- Job: hold a small worm gearmotor in the arm of a camera fork, so that its pinion meshes with a fixed idler. Mesh must be right without adjustment.
- Fork pocket: 16 x 56 mm, corners of 5.5 mm radius, 6 mm deep. A 42 mm long slot goes through its floor and leaves a 7 mm ledge at each end.
- Motor: hangs in the slot with its face level with the ledges. It has a 4 mm pilot, 0.7 mm high, and M2 threads 6.5 mm each side of the shaft, along the pocket.
- Shaft position: on the pocket's long centre line, 9.03 mm from the middle.
- The pinion's 7 mm hub begins 2.5 mm above the ledges.
- Load: 0.175 N m, about 41 N at the teeth.
- Dry gas inside; 120 a year.

With no adjustment allowed, the plate must carry the position from pocket to motor. Its outline is 15.96 x 55.96 mm, 0.02 mm clear on each side, and its corners have a 5.7 mm radius so that they never ride on the pocket's 5.5 mm ones. The motor's pilot sits in a reamed 4.02 mm hole. Outline and hole are cut in one set-up, which is why I mill the plate from 6061-T6 flat bar and don't laser-cut it.

Thickness is settled by the pinion's hub: 2 mm of plate leaves 0.5 mm under it. 41 N, nearly all in the plane of the plate, is no load for that.

Two M2.5 screws stand 24.5 mm from the middle, at the centre of each ledge. Two M2 screws hold the motor from above, and their heads pass beside the hub.

CAD program (OpenSCAD, mm):

```openscad
/* Pan plate. It fits its pocket and the motor's pilot closely, which fixes the gears' centres.

The origin lies on the camera's pan axis, midway between the fork's arms. The pocket's middle is at x = 79, y = 0, its length runs along y,
and its ledges are at z = 36.5, with z up toward the pinion. */

$fn = 96;
eps = 0.5;

SIDES = [-1, 1];
// ISO 273 medium
CLEAR_M2 = 2.4;
CLEAR_M2_5 = 2.9;
SLIP = 0.04;
PUSH = 0.02;
SMALL_SCREWS = 6.5;
SLOT_AT = 79;
SLOT_W = 16;
SLOT_HALF = 21;
SLOT_R = 5.5;
PAN_PLATE_HALF = 28;
PAN_PLATE_IN = 36.5;
PAN_PLATE_T = 2;
PAN_MODULE = 0.5;
PAN_TEETH = 68;
IDLER_TEETH = 60;
PAN_PINION_TEETH = 17;
PAN_MOTOR_PILOT = 4;
IDLERS = [PAN_MODULE * (PAN_TEETH + IDLER_TEETH) / 2, PAN_MODULE * (PAN_TEETH + 3 * IDLER_TEETH) / 2];
PINION_ANGLE = acos((SLOT_AT - IDLERS[1]) / (PAN_MODULE * (IDLER_TEETH + PAN_PINION_TEETH) / 2));
PINION_Y = (SLOT_AT - IDLERS[1]) * tan(PINION_ANGLE);

PAN_PLATE_SCREWS = [for (s = SIDES) [SLOT_AT, s * (SLOT_HALF + PAN_PLATE_HALF) / 2]];
PAN_MOTOR_SCREWS = [for (s = SIDES) [SLOT_AT, PINION_Y + s * SMALL_SCREWS]];

module rounded_rectangle(size, r) {
    offset(r = r)
        square([size[0] - 2 * r, size[1] - 2 * r], center = true);
}

// Like holes through the plate.
module holes(at, d) {
    for (p = at)
        translate([p[0], p[1], PAN_PLATE_IN - eps])
            cylinder(d = d, h = PAN_PLATE_T + 2 * eps);
}

difference() {
    translate([SLOT_AT, 0, PAN_PLATE_IN])
        linear_extrude(height = PAN_PLATE_T)
            rounded_rectangle([SLOT_W - SLIP, 2 * PAN_PLATE_HALF - SLIP], SLOT_R + 0.2);

    // screws
    holes(PAN_PLATE_SCREWS, CLEAR_M2_5);
    // motor screws
    holes(PAN_MOTOR_SCREWS, CLEAR_M2);
    // motor
    holes([[SLOT_AT, PINION_Y]], PAN_MOTOR_PILOT + PUSH);
}
```
